Motor leads of 6.5 mm run through a hollow gear unit, between a fixed tube of 39 mm and the unit's own input, whose 60 mm bore spins at up to 2,450 rpm. Touching that bore would cut them. Take the unit's output face as zero: the spinning parts, with their screw heads, reach from 81.5 to 15 mm behind it. Ahead of it a hub, which turns slowly with the forearm through ±150°, has a 60 mm bore 20 mm long. At the hub's rear this opens to 66.2 mm for the last 3 mm behind zero, and the unit's recess ends 3.5 mm behind zero, on a floor with a 60 mm bore that turns with the hub. Design a guard for the leads that is carried by the hub alone and cannot creep out. 500 a year, in a dry and slightly dusty place.

The guard must fit between the spinning bore and the leads, so it is a thin sleeve. Acetal is kind to cable jackets, and a brief touch on the spinning steel does no harm. It is turned from rod.

The bore is 55 mm: round the 39 mm tube that leaves 8 mm for leads of 6.5. Behind the hub the outside is 59 mm, which gives a 2 mm wall and half a millimetre of air to the spinning bore. The sleeve ends 96 mm behind zero, more than 14 mm past the last turning part, so the leads are covered before they get near it.

In the hub it is 60.08 mm, a light press fit. A press in plastic can relax, so a collar of 66 mm, 3.3 mm long, lies in the wider part of the hub. The gear unit's recess shuts it in with 0.2 mm of play.

The part in FreeCAD (millimetres):

```python
"""Liner. z points ahead, and the unit's output face, the brief's zero, is at z = 25."""

import FreeCAD as App
import Part
from FreeCAD import Vector

PLAY = 0.04  # off a spigot that enters a bore
LEAD = 0.8  # lead-in chamfers


class Turned:
    """A turned piece from z = start upward: its outside and its bore as steps (diameter, upper end), and its edge chamfer.
    mouth: the size of the chamfer on the bore's upper edge, where it differs from the others."""

    def __init__(self, start, outside, inside=(), edge=0.5, mouth=0):
        self.start = start
        self.outside = outside
        self.inside = inside
        self.edge = edge
        self.mouth = mouth

    @property
    def end(self):
        return self.outside[-1][1]

    def contour(self, steps, out):
        """One side's corners (r, z), with every edge that stands out chamfered; out is 1 outside and -1 in the bore."""
        corners, low = [], self.start
        for k, (d, high) in enumerate(steps):
            r = d / 2
            for z, up, other in ((low, 1, k - 1), (high, -1, k + 1)):
                step = out * (r - steps[other][0] / 2) if 0 <= other < len(steps) else self.edge * 2
                c = self.mouth if self.mouth and out < 0 and z == self.end else min(self.edge, step / 2)
                corners += [(r - out * c, z), (r, z + up * c)][::up] if c > 0.1 else [(r, z)]
            low = high
        return corners

    @property
    def profile(self):
        bore = self.contour(self.inside, -1) if self.inside else [(0, self.start), (0, self.end)]
        return self.contour(self.outside, 1) + bore[::-1]


BARREL_BORE = 155
J4_SEAT_X = 221
J4_OUT = 25
J4_BORE = 60
J4_HUB_PILOT = 72
LINER_D, LINER_BORE, LINER_REAR = J4_BORE, 55, 150
FLANGE_PILOT = 80
TUBE_REAR = 262

J4_FACE = TUBE_REAR - J4_SEAT_X
J4_HUB = Turned(J4_OUT - 3, [(J4_HUB_PILOT - PLAY, J4_OUT), (BARREL_BORE - 1, J4_FACE), (FLANGE_PILOT - PLAY, J4_FACE + 4)], [(LINER_D + 6.2, J4_OUT), (LINER_D, J4_FACE + 4)], LEAD)
LINER = Turned(LINER_REAR - J4_SEAT_X, [(LINER_D - 1, J4_HUB.start - 0.3), (LINER_D + 6, J4_OUT), (LINER_D + 0.08, J4_HUB.end)], [(LINER_BORE, J4_HUB.end)])  # its collar is shut in
piece = LINER

points = [Vector(r, 0, z) for r, z in piece.profile]
face = Part.Face(Part.makePolygon(points + points[:1]))
result = face.revolve(Vector(0, 0, 0), Vector(0, 0, 1), 360)
Part.show(result)
```
